A toy's output shaft is a steel hexagon rod, 2.5 mm across flats, which can't run in a round hole by itself. Design the piece that goes on each end, gives the shaft its bearing surface and keeps it from sliding out. From the outer face of the housing wall, the bearing hole is 5 mm across and runs 4.1 mm inward, and the rod's end stands 3.5 mm outward. A leg swings past at 9.5 mm. The shaft turns at 32 rpm, dry, and a stalled motor can load one bearing with up to 35 N. A child pushes the piece on from outside without tools. Mating sizes vary by 0.1 mm. 100,000 a year.

The shank is the journal: 4.8 mm across for 0.2 mm of play, reaching 3.9 mm into the wall. At 35 N over about 4.8 × 3.3 mm it bears some 2 MPa, which ABS can take, as a stalled shaft stands still. At 32 rpm the load is far lower, and the surface slides at only 8 mm/s.

A 5.7 mm head can't follow it through the 5 mm hole. It stands 0.3 mm off the wall, so two caps leave the shaft a little end play. The head ends 4.8 mm outside the wall, half way to the leg, and closes over the rod's end.

The socket is 7.4 mm deep and 2.55 across flats, so the flats turn the cap without gripping. Three crush ribs in the last 2.8 mm hold it. Most of the push is therefore free, and only the end takes force, about 60 N by estimate.

The mould parts at the shoulder under the head, with the gate on the head's rim, so neither marks the running surface. The shallow slot in the head is decoration.

The model, in FreeCAD:

```python
"""Shaft cap. Slotted cap on the output shaft; its shank is the shaft's journal.

Z runs outward along the shaft from the middle of the rod; the housing wall's outer face is at PANEL_Z.
"""

import math

import FreeCAD as App
import Part
from FreeCAD import Vector

DRAFT, FINE_DRAFT = 1.0, 0.6
CRUSH, RIB_D = 0.2, 0.6         # interference over its crush ribs, twice the moulding tolerance
LEAD = 0.3                      # lead-in chamfer
FLOAT = 0.3                     # end play
LAND = 2.8                      # the straight part of a seat that grips
HEX_AF, HEX_L = 2.5, 52         # drawn hexagon bar
HEX_SEAT_AF = HEX_AF + 0.05     # the flats drive and only the ribs grip, so that fingers push the parts onto the rod
PANEL_Z = 22.5
SHAFT_CAP_D = 5.7
SHAFT_CAP_Z = 27.3
JOURNAL_D = 4.8
JOURNAL_Z = 18.4


def polar(origin, radius, angle):
    """The point at a radius and angle from origin."""
    return origin[0] + radius * math.cos(math.radians(angle)), origin[1] + radius * math.sin(math.radians(angle))


def taper(length, angle=FINE_DRAFT):
    """What draft takes off a diameter over a length."""
    return 2 * abs(length) * math.tan(math.radians(angle))


def boss(at, d, z0, z1, angle=DRAFT, lead=0):
    """A drafted round boss, d across at z0, with a lead-in at its tip."""
    base, way = Vector(*at, z0), Vector(0, 0, math.copysign(1, z1 - z0))
    length = abs(z1 - z0) - lead
    tip = d - taper(length, angle)
    if angle:
        body = Part.makeCone(d / 2, tip / 2, length, base, way)
    else:
        body = Part.makeCylinder(d / 2, length, base, way)
    if lead:
        body = body.fuse(Part.makeCone(tip / 2, tip / 2 - lead / 2, lead, base + way * length, way))
    return body


def pin(at, d, z0, z1, lead=0):
    """A straight pin."""
    return boss(at, d, z0, z1, 0, lead)


def crush_ribs(at, d, z0, z1, count):
    """Half-round ribs, led in at the mouth z0, in a seat that is d across."""
    return [pin(polar(at, (d - CRUSH + RIB_D) / 2, k * 360 / count), RIB_D, z1, z0 + math.copysign(0.4, z1 - z0), lead=LEAD)
            for k in range(count)]


def slot(x, width, z0, z1):
    """A drafted groove, width across at its mouth z0, with round ends centred on -x and x."""
    floor = width - taper(z1 - z0, DRAFT)
    profile = Part.makePolygon([
        Vector(-x, -width / 2, z0), Vector(-x, width / 2, z0),
        Vector(-x, floor / 2, z1), Vector(-x, -floor / 2, z1),
        Vector(-x, -width / 2, z0),
    ])
    middle = Part.Face(profile).extrude(Vector(2 * x, 0, 0))
    axis = Vector(0, 0, 1)
    end = Part.makeCone(floor / 2, width / 2, z0 - z1, Vector(x, 0, z1), axis, 180).rotated(Vector(x, 0, 0), axis, -90)
    return middle.multiFuse([end, end.rotated(Vector(0, 0, 0), axis, 180)]).removeSplitter()


def hex_socket(z0, z1):
    """A ribbed socket that grips the hex rod, with a lead-in at its mouth z0."""
    radius = HEX_SEAT_AF / 2 / math.cos(math.radians(30))
    corners = [Vector(*polar((0, 0), radius, 30 + 60 * k), z0) for k in range(6)]
    socket = Part.Face(Part.makePolygon(corners + corners[:1])).extrude(Vector(0, 0, z1 - z0))
    socket = socket.fuse(boss((0, 0), HEX_AF + 0.6, z0, z0 + math.copysign(0.5, z1 - z0), angle=40))
    return socket.cut(crush_ribs((0, 0), HEX_AF, z1 - math.copysign(LAND, z1 - z0), z1, 3))


cap = boss((0, 0), SHAFT_CAP_D, PANEL_Z + FLOAT, SHAFT_CAP_Z)
cap = cap.makeChamfer(0.5, [e for e in cap.Edges if e.BoundBox.ZMin > SHAFT_CAP_Z - 0.01])
cap = cap.fuse(boss((0, 0), JOURNAL_D, PANEL_Z + FLOAT, JOURNAL_Z + 0.2, angle=FINE_DRAFT, lead=LEAD))
cap = cap.cut(hex_socket(JOURNAL_Z + 0.2, HEX_L / 2))
cap = cap.cut(slot(1.4, 1, SHAFT_CAP_Z, SHAFT_CAP_Z - 0.4))

result = cap.removeSplitter()
Part.show(result)
```
